- Closes the inner end of a motor's rotor sleeve inside a conveyor roller, and carries the bearing there. The rotor turns at up to 800 rpm round a fixed shaft.
- Datum: the sleeve's end face.
- Sleeve: steel, 43 mm bore, 0.5 mm chamfer at its mouth.
- Bearing: 15 × 32 × 9 mm, sealed, with C3 clearance. Its inner ring slides on the shaft; its outer ring turns with this part.
- A magnet spacer inside the sleeve stops against this part, 8 mm in. The winding ends 10 mm in.
- A fixed heat sink starts 6 mm outside.
- The roller's tube, 46 mm bore, slides over afterwards.
- The magnets pull with 2,300 N per mm that the rotor sits off centre.
- The motor runs warm, to about 110 °C in the winding. 1,500 a year.

Everything here is round and has to run true, so the cover is turned from 6061 bar.

- The spigot is 8 mm long, up to the magnet spacer, and 42.97 mm across. It slides into the sleeve and is bonded. A press fit would squeeze the bearing that lies inside it and use up its clearance. With 0.03 mm of play, this fit puts the rotor at most 0.015 mm off centre, which adds a pull of 35 N.
- The bearing seat is 31.99 mm, a light press on the outer ring. Retaining compound backs it up, because warm aluminium grows away from steel.
- A 2.5 mm lip stops the bearing, and its 24 mm hole clears the inner ring.
- The head is 45 mm across and 4 mm thick. It stops on the sleeve's end, passes the tube with 0.5 mm all round, and stays 2 mm from the heat sink.

The model, in build123d:

```python
"""Middle cover. z = 0 is the head's outer face, and z runs into the sleeve, whose end face lies at z = 4."""

from build123d import *

LEAD_IN = 0.5
SLIP = 0.03  # off the spigot's diameter, since it is bonded into the sleeve
RIM = 1  # chamfer of the end faces
FREE_D = 45
BEARING_D = 32
BEARING_PRESS = 0.01
BEARING_SEAT = BEARING_D - BEARING_PRESS
COVER_LIP = 2.5
COVER_HOLE = 24
SLEEVE_BORE = 43
SLEEVE_SPIGOT = 8
SLEEVE_SPIGOT_D = SLEEVE_BORE - SLIP
MIDDLE_HEAD = 4


def steps(*lands):
    """Corners (r, z) of a stepped round face, from lands (diameter, from, to)."""
    return [(d / 2, z) for d, z0, z1 in lands for z in (z0, z1)]


def half_section(outside, inside=None, chamfers=()):
    """Half section of a turned piece, with its lead-ins at the corners (diameter, z, size)."""
    inside = inside or [(0, outside[0][1]), (0, outside[-1][1])]
    with BuildSketch() as section:
        Polygon(*outside, *reversed(inside), align=None)
        for d, z, size in chamfers:
            chamfer(section.vertices().sort_by_distance((d / 2, z))[0], size)
    return section.sketch


head_d = FREE_D
head_l = MIDDLE_HEAD
spigot_d = SLEEVE_SPIGOT_D
spigot_l = SLEEVE_SPIGOT
rim = RIM

length = head_l + spigot_l
with BuildPart() as cover:
    with BuildSketch(Plane.XZ):
        add(half_section(steps((head_d, 0, head_l), (spigot_d, head_l, length)),
                         steps((COVER_HOLE, 0, COVER_LIP), (BEARING_SEAT, COVER_LIP, length)),
                         [(head_d, 0, rim), (spigot_d, length, LEAD_IN), (COVER_HOLE, 0, LEAD_IN), (BEARING_SEAT, length, LEAD_IN)]))
    revolve(axis=Axis.Z)

result = cover.part
```
